A small coreless motor drives a drone's rotor through one pair of gears, and this is the wheel on the motor's shaft.

Heights are from the motor's front face.

- Shaft: 0.8 mm, ending at 5.0 mm, with a knurl 0.87 mm over its ridges on the last 3.3 mm. A boss on the motor rises to 0.5 mm.
- Mating gear: acetal, 41 teeth, module 0.3, 20°, profile shift −0.35, at 7.5 mm centres, from 1.45 to 3.65 mm.
- A cap lies at 5.3 mm.
- The motor is pushed in along its axis with this wheel on it, after the gear is in place.
- Torque is 1.3 N·mm running at up to 36,400 rpm, and 4.7 N·mm if the rotor is blocked.
- 800,000 a year, fitted with hand tools.

The centres and the module leave 2 × 7.5 / 0.3 − 41 = 9 teeth. So few teeth are undercut at standard proportions. A profile shift of +0.35 matches the gear's −0.35 and gives them thicker roots.

I mould it in PA6, which is tough and runs well against acetal. At 800,000 a year cutting such teeth would cost more. A blocked rotor puts 4.7 / 1.35 = 3.5 N on the teeth.

The bore is 0.79 mm, so the knurl bites 0.08 mm on diameter. About 0.7 mm of plastic is left between bore and tooth root.

At 3.7 mm the wheel is longer than the gear is wide, for grip on the shaft. Pressed flush with the shaft's tip by a flat ram, it spans 1.3 to 5.0 mm, covers the gear's whole width and clears the motor's boss by 0.8 mm. The teeth are chamfered at the leading end so that they slide into mesh, and the bore has a lead-in at the other.

The part in CadQuery (millimetres):

```python
"""Pinion. z = 0 is its end toward the motor, 1.3 above the motor's front face."""

import math
import cadquery as cq

MOTOR_SHAFT_D = 0.8
MODULE = 0.3
PINION_TEETH = 9
SHIFT = 0.35
PINION_THINNING = 0.03
PINION_W = 3.7
TOOTH_LEAD = 0.35
PRESS = 0.01  # on a shaft's plain diameter; its knurl bites beyond that


def slope(angle):
    return math.tan(math.radians(angle))


def polar(r, angle):
    return (r * math.cos(math.radians(angle)), r * math.sin(math.radians(angle)))


def involute_teeth(teeth, shift, thinning):
    """A spur gear's outline at 20 degrees, with a tooth on +x."""
    pitch_r = MODULE * teeth / 2
    base, tip, root = pitch_r * math.cos(math.radians(20)), pitch_r + MODULE * (0.95 + shift), pitch_r - MODULE * (1.25 - shift)
    unrolled = lambda r: math.tan(math.acos(min(base / r, 1))) - math.acos(min(base / r, 1))
    half = lambda r: math.degrees((MODULE * (math.pi / 2 + 2 * shift * slope(20)) - thinning) / (2 * pitch_r) + unrolled(pitch_r) - unrolled(r))
    flank, step = (max(root, base) + tip) / 2, 360 / teeth
    outline = cq.Workplane("XY").moveTo(*polar(root, -half(root)))
    for k in range(teeth):
        middle = 360 * k / teeth
        outline = (
            outline.threePointArc(polar(flank, middle - half(flank)), polar(tip, middle - half(tip)))
            .lineTo(*polar(tip, middle + half(tip)))
            .threePointArc(polar(flank, middle + half(flank)), polar(root, middle + half(root)))
            .threePointArc(polar(root - 0.03, middle + step / 2), polar(root, middle + step - half(root)))
        )
    return outline.close()


def tooth_ends(teeth, shift, width):
    """All that stays of a wheel when its teeth are chamfered at the top, so that they slide into mesh."""
    r = MODULE * (teeth + 2 * shift + 2.2) / 2
    return (
        cq.Workplane("XZ")
        .polyline([(0, 0), (r, 0), (r, width - TOOTH_LEAD), (r - TOOTH_LEAD * slope(60), width), (0, width)])
        .close()
        .revolve(360, (0, 0), (0, 1))
    )


bore_r, mouth_r = (MOTOR_SHAFT_D - PRESS) / 2, (MOTOR_SHAFT_D + 0.2) / 2
bore = (
    cq.Workplane("XZ")
    .polyline([(0, 0), (mouth_r, 0), (bore_r, (mouth_r - bore_r) / slope(30)), (bore_r, PINION_W), (0, PINION_W)])
    .close()
    .revolve(360, (0, 0), (0, 1))
)

result = (
    involute_teeth(PINION_TEETH, SHIFT, PINION_THINNING)
    .extrude(PINION_W)
    .intersect(tooth_ends(PINION_TEETH, SHIFT, PINION_W))
    .cut(bore)
)
```
